One prong of a robot's forearm holds a thin ball bearing, 100 × 125 × 13, whose outer ring must be kept against the shoulder at the bottom of its seat. The ring's open side is flush with a round recess in the prong, 156 across and 2 deep, which has six M5 threads on a 142 circle, the first at 30°. A 100 mm journal turns in the bearing and runs out through the recess. With the forearm rolled on its side, the wrist and its load weigh 2.1 kN along the bearing's axis; assume that all of it pushes the ring outward. A hollow cover bolted over it keeps the place dry. One goes into each of the 300 arms built yearly.

A flat ring does it, since the bearing and the recess floor are level: screwed down, it lies on both. Laser-cut mild steel needs no machining, and zinc plating is enough behind a cover.

The bore is 118, so it laps the bearing's outer ring by 3.5 mm all round and stays 9 clear of the turning journal. The outside is 154, 1 mm a side inside the recess, with six 5.5 holes on the 142 circle.

At 3 mm thick it stands 1 proud of the recess, inside the hollow cover. The full 2.1 kN acts about 10 mm inside the screws; over the 413 mm of metal left between the holes on their circle that is 6 × 2,110 × 10 / (413 × 3²), or 34 MPa. Each screw takes under 1 kN, prying included.

CAD program (OpenSCAD, mm):

```openscad
// Bearing retainer. Holds the fork bearing's outer ring against its shoulder

$fn = 256;

CLEAR_5 = 5.5;

RETAINER = [118, 154, 3];
RETAINER_RING = [142, 6];

eps = 0.01;

// Points on a bolt circle.
module ring(circle, count) {
    for (k = [0 : count - 1])
        rotate(180 / count + 360 * k / count)
            translate([circle / 2, 0])
                children();
}

linear_extrude(RETAINER[2])
    difference() {
        circle(d = RETAINER[1]);
        circle(d = RETAINER[0]);
        ring(RETAINER_RING[0], RETAINER_RING[1])
            circle(d = CLEAR_5);
    }
```
